A pool robot rolls on two brushes, and on each side needs an endless track that takes over at steps and edges. The track runs round two driven rollers 290 mm apart, on seats of 60 mm diameter. On them it is supported only along its two edges, between an inner flange of 67 mm and an outer one of 65 mm that stand 31 mm apart. Two 24 mm guides hold up the upper run, 48 mm above the roller axes and 29 mm either side of the middle. Two 48 mm guides, 6 mm below the axes and 49 mm either side, carry the lower run.

The floor is 42 mm below the axes, and on flat floor the track should not touch. A side plate stands 46.5 mm outside the inner flange's face. Traction is about 5 N, passed on by friction, and slipping is allowed if the robot is blocked. Chlorinated water, 40,000 a year.

There is no tensioner, so the loop itself has to be elastic. EPDM stands chlorinated water, and moulding it as one closed loop avoids a joint. I make the loop to fit 56 mm seats, so it stretches by 1.5% on the real ones. With a modulus of 4 MPa that gives 0.015 × 4 × 120 mm² = 7 N of tension.

The band is 30 mm wide, which leaves 1 mm between the flanges, and 4 mm thick. It is plain inside, because friction is enough. Eighteen rounded ribs, 15 mm wide and 6 mm high, do the gripping. Seat, band and rib add up to 40 mm from the roller's axis, so the ribs pass 2 mm above a flat floor.

The ribs also reach 13.5 mm outward over the outer flange, to catch edges beside the band. They end 2.5 mm short of the side plate and grow thinner toward their tips.

The part in CadQuery (millimetres):

```python
"""Track."""

import math
import cadquery as cq

AXLE_Y = 145
AXLE_Z = 42
TUBE_D = 60
TRACK_GRIP = 2
TRACK_X, TRACK_T, RIB_H, RIB_W, RIB_TIP, RIBS, FIRST_RIB = (151.5, 181.5), 4, 6, 15, 195, 18, 42
UPPER_POST = (29, 90)
UPPER_GUIDE_R = 12


def polar(radius, degrees):
    return radius * math.cos(math.radians(degrees)), radius * math.sin(math.radians(degrees))


def loop_path(wheels, lift):
    """The closed run in the YZ plane, anticlockwise round wheels (y, z, radius), lifted off them; a negative radius presses from outside."""
    touches = []
    for (y0, z0, r0), (y1, z1, r1) in zip(wheels, wheels[1:] + wheels[:1]):
        heading = math.degrees(math.atan2(z1 - z0, y1 - y0) - math.asin((r1 - r0) / math.hypot(y1 - y0, z1 - z0)))
        touches.append(heading - 90)
    edges = []
    for k, (y, z, r) in enumerate(wheels):
        start, end = touches[k - 1], touches[k]
        sweep = (end - start) % 360 if r > 0 else -((start - end) % 360)
        points = [cq.Vector(0, y, z) + cq.Vector(0, *polar(r + lift, start + f * sweep)) for f in (0, 0.5, 1)]
        y1, z1, r1 = wheels[(k + 1) % len(wheels)]
        next_start = cq.Vector(0, y1, z1) + cq.Vector(0, *polar(r1 + lift, end))
        edges += [cq.Edge.makeThreePointArc(*points), cq.Edge.makeLine(points[2], next_start)]
    return edges


def loop_band(wheels, thickness, width):
    loops = [cq.Wire.assembleEdges(loop_path(wheels, lift)) for lift in (thickness, 0)]
    return cq.Workplane("YZ").newObject(loops).toPending().extrude(-width)


def stations(edges, count, first):
    """Planes at even steps along a run: X along it, Y outward, Z across."""
    total = sum(e.Length() for e in edges)
    for k in range(count):
        way = (first + k * total / count) % total
        for edge in edges:
            if way <= edge.Length():
                f = way / edge.Length()
                yield cq.Plane(edge.positionAt(f), edge.tangentAt(f), (-1, 0, 0))
                break
            way -= edge.Length()


TRACK_R = TUBE_D / 2 - TRACK_GRIP
TRACK_WHEELS = [(AXLE_Y, AXLE_Z, TRACK_R), (*UPPER_POST, UPPER_GUIDE_R), (-UPPER_POST[0], UPPER_POST[1], UPPER_GUIDE_R), (-AXLE_Y, AXLE_Z, TRACK_R)]


def make_track():
    """The left track, from its inner edge at X = 0 outward."""
    width, reach = TRACK_X[1] - TRACK_X[0], RIB_TIP - TRACK_X[0]
    track = loop_band(TRACK_WHEELS, TRACK_T, width)
    sections = []
    for z, half, root, top in (
        (0, RIB_W / 2, -1.2, RIB_H),
        (width, RIB_W / 2, -1.2, RIB_H),
        (width, RIB_W / 2 - 1, 0.9, RIB_H),
        (reach - 7, RIB_W / 2 - 1.2, 1.1, RIB_H - 0.2),
        (reach, RIB_W / 2 - 3, 1.3, RIB_H - 1.5),
    ):
        section = cq.Workplane("XY", origin=(0, 0, z)).moveTo(-half, root).threePointArc((0, top), (half, root)).close()
        sections.append(section.val())
    root_part = cq.Solid.makeLoft(sections[:2], True)
    tip_part = cq.Solid.makeLoft([w.translate(cq.Vector(0, -0.1, -0.5)) for w in sections[2:]], True)
    rib = cq.Workplane(obj=root_part).union(cq.Workplane(obj=tip_part)).val()
    for plane in stations(loop_path(TRACK_WHEELS, TRACK_T), RIBS, FIRST_RIB):
        track = track.union(cq.Workplane(obj=rib.moved(cq.Location(plane))))
    return track


result = make_track()
```
